Two upright plates hold a drone's camera between decks 35 mm apart. They fit loosely in the decks; this part must steady them without screws.

Datum: below the camera's tilt axis on the first deck, x aft, z toward the second deck; mm.

- Plates: 2 thick, inner faces at y ±10. Their edges facing the second deck lie at z 32.3 up to x 28.5. A front tab on each, x -4.5 to -0.5, rises to z 36.
- Standoffs: 5.5 hexagons at x 18, y ±17, full height.
- The second deck starts at x 12.5, in two ears over the standoffs. Between the ears its edge is set back to x 22, and over the plates to about x 21.
- Between the plates, a tilting bracket reaches z 28.9. Outside them, screw washers reach z 27 and need key access from the side.

Knocks of 100 N reach the plates through the camera. Stay behind x -10. It must push on and pull off by hand, and stand rain. We need 400 a year.

The plates need pressure from something that gives, so I mould this in TPU of 95 Shore A. It can stretch over the standoffs and absorb tolerance.

A 3 mm roof starts at z 32, so the second deck squeezes it 0.3 mm onto the plates' edges, over the last 7 mm of the roof, from about x 21 to 28. Ahead of that deck it steps up 1 mm. Under the roof, each plate fits between an inner lip and an outer cheek 1.6 mm apart, a grip of 0.2 mm on each face. Tapered slots wedge the front tabs.

Two sleeves run down the standoffs. Their hexagonal bores narrow from 6.1 to 5.3 mm over an 8 mm waist, so they start easily and then grip.

The lips stop at z 29.5, clear of the bracket, and the cheeks at z 28, clear of the washers and key. Walls have 1 degree of draft. The mould parts under the roof, and pins from both sides meet at each bore's waist, so it needs no slides.

The model, in CadQuery:

```python
"""Nose block."""

import math

import cadquery as cq

SIDE_T = 2
DRAFT = 1
GRIP = 0.2  # a socket is so much smaller across a standoff and along a tab, and at each face of a plate
SQUEEZE = 0.3  # the decks press the nose block together by so much
DECK_GAP = 35
NOSE_POST = (-155, 17)
STANDOFF_AF = 5.5
SLEEVE_AF, SLEEVE_MOUTH_AF, SLEEVE_GRIP_L = STANDOFF_AF - GRIP, 6.1, 8  # the sleeves stretch over the standoffs
TILT_X = -173
CAMERA_W = 20  # between the side plates: the bracket's hub, or in its place a micro camera, 19 to 20 mm, M2 side screws
NOSE_FRONT_X, NOSE_STEP_X, NOSE_STEP_H, NOSE_EDGE_R = -180, -161.5, 1, 1.5
NOSE_BACK_X, NOSE_ROOF_T = -145, 3
NOSE_PLAN = [(NOSE_FRONT_X, 20.5, 7), (-158, 22.5, 20), (NOSE_BACK_X, 22.5, 3)]
NOSE_ROOF_Z = DECK_GAP - NOSE_ROOF_T
NOSE_CHEEK_Y, NOSE_CHEEK_H = CAMERA_W / 2 + SIDE_T - GRIP, 4  # the cheeks end short of the tilt screws, for the key
NOSE_POCKET_AT, NOSE_POCKET = (5, 16.3), (14, 4.4, 1)  # from the tilt axis
NOSE_LIP_X, NOSE_LIP, NOSE_LIP_H = 11, (22, 1.8), 2.5  # clear of the bracket at full tilt
NOSE_SLEEVE, NOSE_SLEEVE_R = (11, 2 * (NOSE_POST[1] - NOSE_CHEEK_Y)), 4
SIDE_FRONT = -4.5
ROOF_TAB_L = 4
SIDE_Y = (CAMERA_W + SIDE_T) / 2


def both_sides(corners):
    """Corners on the +y side, followed by their mirror images."""
    return [*corners, *((x, -y, r) for x, y, r in reversed(corners) if y)]


def rounded(corners):
    """A face through the corners (x, y, radius)."""
    points = [(x, y) for x, y, _ in corners]
    sketch = cq.Sketch().polygon([*points, points[0]])
    for x, y, radius in corners:
        if radius:
            sketch = sketch.reset().vertices(cq.selectors.NearestToPointSelector((x, y, 0))).fillet(radius)
    return sketch.reset()


def sleeve_bore(z0, z1):
    """The hexagonal bore that grips a standoff: a tight waist, and a tapered lead-in from each end."""
    lead_in = (z1 - z0 - SLEEVE_GRIP_L) / 2
    mouth, waist = (across / math.cos(math.pi / 6) for across in (SLEEVE_MOUTH_AF, SLEEVE_AF))  # over the corners
    return (
        cq.Workplane("XY", origin=(0, 0, z0))
        .polygon(6, mouth)
        .workplane(offset=lead_in)
        .polygon(6, waist)
        .workplane(offset=SLEEVE_GRIP_L)
        .polygon(6, waist)
        .workplane(offset=lead_in)
        .polygon(6, mouth)
        .loft(ruled=True)
    )


def level(z):
    """A horizontal workplane at height z."""
    return cq.Workplane("XY", origin=(0, 0, z))


plan = rounded(both_sides([(x - TILT_X, -y, r) for x, y, r in NOSE_PLAN]))
bore = sleeve_bore(-SQUEEZE, DECK_GAP)
post_x, reach = NOSE_POST[0] - TILT_X, 2 * (NOSE_BACK_X - NOSE_FRONT_X)
posts = [(post_x, side * NOSE_POST[1]) for side in (1, -1)]

# The roof steps down under the second deck, which squeezes it onto the edges of the side plates
block = (
    level(NOSE_ROOF_Z)
    .placeSketch(plan)
    .extrude(NOSE_ROOF_T + NOSE_STEP_H, taper=DRAFT)
    .faces(">Z")
    .edges()
    .fillet(NOSE_EDGE_R)
)
step = (
    cq.Workplane("XY")
    .box(reach, reach, NOSE_ROOF_T, centered=(False, True, False))
    .translate((NOSE_STEP_X - TILT_X, 0, DECK_GAP))
)
block = block.cut(step)

# Each side plate is gripped between a lip inside and a cheek and sleeve outside
lips = (
    level(NOSE_ROOF_Z)
    .center(NOSE_LIP_X, 0)
    .rarray(1, CAMERA_W + 2 * GRIP - NOSE_LIP[1], 1, 2)
    .slot2D(*NOSE_LIP)
    .extrude(-NOSE_LIP_H, taper=DRAFT)
)
cheek_plan = (
    plan.copy()
    .push([(0, 0)])
    .rect(reach, 2 * NOSE_CHEEK_Y, mode="s")
    .reset()
    .push([(post_x + reach / 2, 0)])
    .rect(reach, reach, mode="s")
    .reset()
)
cheeks = level(NOSE_ROOF_Z).placeSketch(cheek_plan).extrude(-NOSE_CHEEK_H, taper=DRAFT)
sleeve_plan = cq.Sketch().push(posts).rect(*NOSE_SLEEVE).reset().vertices().fillet(NOSE_SLEEVE_R).reset()
sleeves = level(NOSE_ROOF_Z).placeSketch(sleeve_plan).extrude(-NOSE_ROOF_Z - SQUEEZE, taper=DRAFT)
block = block.union(lips).union(cheeks).union(sleeves)

pocket_l, pocket_w, pocket_r = NOSE_POCKET
pocket_plan = (
    cq.Sketch()
    .push([(NOSE_POCKET_AT[0], side * NOSE_POCKET_AT[1]) for side in (1, -1)])
    .rect(pocket_l, pocket_w)
    .reset()
    .vertices()
    .fillet(pocket_r)
    .reset()
)
pockets = level(NOSE_ROOF_Z - NOSE_CHEEK_H).placeSketch(pocket_plan).extrude(NOSE_CHEEK_H, taper=DRAFT)
block = block.cut(pockets)
for x, y in posts:
    block = block.cut(bore.translate((x, y, 0)))

# Tapered slots wedge the front tabs of the side plates
slots = (
    level(NOSE_ROOF_Z)
    .center(SIDE_FRONT + ROOF_TAB_L / 2, 0)
    .rarray(1, 2 * SIDE_Y, 1, 2)
    .rect(ROOF_TAB_L - GRIP, SIDE_T - 2 * GRIP)
    .extrude(NOSE_ROOF_T + NOSE_STEP_H, taper=DRAFT)
)

result = block.cut(slots)
```
